A toy quadcopter's battery slides into place under the circuit board, and this contact carries one pole across the gap: 3.7 A in flight, 7.5 A at most. From the midpoint of two 1 mm solder holes, 3 mm apart in the 0.8 mm board's underside, the battery's flat gold land lies 5 mm down and should be touched 7.5 mm aft; the land slides 4 mm fore and aft each time the battery is changed. The contact works in a window 4.3 mm wide that runs from 0.7 mm ahead of the holes to 9.5 mm behind, with the other pole beyond a 1 mm bar. It must keep touching through crashes and survive a careless push; 200,000 a year are needed.

It has to be spring and conductor at once, which points to phosphor bronze, here 0.3 mm strip, blanked, bent and gilt over nickel so that the sliding face stays clean.

A leg drops from the board and a leaf slopes down from it at 22° to a rounded knee. A 0.6 mm slit splits the leaf into two fingers of 1.6 mm, so that one still touches if a knock lifts the other. Free, the knee hangs 0.75 mm below the land's level. Leaf and leg together give about 0.7 mm per newton, so each finger presses with about 1 N, at some 280 MPa where the slit starts, which hard bronze stands.

Past the knee the fingers turn up and end 1.2 mm below the board. A hard push brings them against it, which limits how far they can bend. Two tails go through the solder holes. A foot between them lies flat on the board and helps the joints against the spring's tilting moment; how the two share it is to be tested. Where they fork from the leg is the weakest place: over their 3 mm of width, the 16 N mm from both fingers makes some 360 MPa if shared evenly, and nearly 600 MPa when a push brings the fingers' ends against the board. So the strip must be spring-hard, with a yield point of about 700 MPa. Without the foot's help the tails would bear some 670 MPa in use, and a hard push would bend them for good.

The part in FreeCAD (millimetres):

```python
"""Power contact. A forked leaf on two tails; between them a foot lies on the board and helps them against the spring's moment."""

import math
import FreeCAD as App
import Part
from FreeCAD import Vector

PACK_TOP = 18.4
LID_T = 1
BOARD_Z = 22.4
CONTACT_W = 3.8
CONTACT_T = 0.3
CONTACT_R = 0.6
CONTACT_SLIT = 0.6
CONTACT_TAIL, CONTACT_TAIL_W, CONTACT_FOOT, CONTACT_FOOT_W, CONTACT_FORK = 1.3, 0.8, 2.2, 1.4, 1.2  # two tails and a foot set it on the board
CONTACT_REACH, CONTACT_SLOPE, CONTACT_PRELOAD = 7.5, 22, 0.75  # each of its two fingers presses with 1 N
CONTACT_STOP, CONTACT_STOP_LEAN = 1.2, 15  # the fingers' ends meet the board before they yield
PACK_BOARD_TOP = PACK_TOP - LID_T


def slope(degrees):
    return math.tan(math.radians(degrees))


def contact_line():
    """Corners (y, z) of a power contact's middle line, from the tails' ends round the knee to the stop; z = 0 is the board's underside."""
    middle_r = CONTACT_R + CONTACT_T / 2
    low = PACK_BOARD_TOP - CONTACT_PRELOAD - BOARD_Z + CONTACT_T / 2
    half_bend = (CONTACT_SLOPE + 90 + CONTACT_STOP_LEAN) / 2
    reach, bearing = middle_r / math.cos(math.radians(half_bend)), math.radians(half_bend - CONTACT_SLOPE)
    y, z = CONTACT_REACH + reach * math.sin(bearing), low + middle_r - reach * math.cos(bearing)
    return [(0, CONTACT_TAIL), (0, z + y * slope(CONTACT_SLOPE)), (y, z), (y + (CONTACT_STOP + z) * slope(CONTACT_STOP_LEAN), -CONTACT_STOP)]


def bent_strip(corners, width):
    """Sheet strip centred on x = 0, bent along a middle line with the given corners (y, z)."""
    middle_r = CONTACT_R + CONTACT_T / 2
    points = [Vector(-width / 2, y, z) for y, z in corners]
    ways = [(b - a).normalize() for a, b in zip(points, points[1:])]
    normals = [Vector(1, 0, 0).cross(way) for way in ways]
    sides, starts, ends = [], [], []
    for side in (-CONTACT_T / 2, CONTACT_T / 2):
        edges = []
        last = points[0] + normals[0] * side
        starts.append(last)
        for i in range(1, len(points) - 1):
            turn = math.copysign(1, ways[i - 1].cross(ways[i]).x)
            tangent = middle_r * math.tan(ways[i - 1].getAngle(ways[i]) / 2)
            centre = points[i] - ways[i - 1] * tangent + normals[i - 1] * (turn * middle_r)
            a = points[i] - ways[i - 1] * tangent + normals[i - 1] * side
            b = points[i] + ways[i] * tangent + normals[i] * side
            middle = centre + (points[i] - centre).normalize() * (middle_r - turn * side)
            edges.append(Part.LineSegment(last, a).toShape())
            edges.append(Part.Arc(a, middle, b).toShape())
            last = b
        end = points[-1] + normals[-1] * side
        edges.append(Part.LineSegment(last, end).toShape())
        ends.append(end)
        sides.append(edges)
    start_edge = Part.LineSegment(starts[1], starts[0]).toShape()
    end_edge = Part.LineSegment(ends[0], ends[1]).toShape()
    profile = Part.Face(Part.Wire(sides[0] + [end_edge] + sides[1][::-1] + [start_edge]))
    return profile.extrude(Vector(width, 0, 0))


foot = [(0, -CONTACT_FORK), (0, -CONTACT_T / 2), (CONTACT_FOOT, -CONTACT_T / 2)]

contact = bent_strip(contact_line(), CONTACT_W)
fork_w = CONTACT_W - 2 * CONTACT_TAIL_W
contact = contact.cut(Part.makeBox(fork_w, 1, 2 * (CONTACT_FORK + CONTACT_TAIL), Vector(-fork_w / 2, -0.5, -CONTACT_FORK)))
contact = contact.cut(Part.makeBox(CONTACT_SLIT, 2 * CONTACT_REACH, 2 * CONTACT_REACH, Vector(-CONTACT_SLIT / 2, CONTACT_FORK, -2 * CONTACT_REACH)))
contact = contact.fuse(bent_strip(foot, CONTACT_FOOT_W)).removeSplitter()

result = contact
Part.show(result)
```
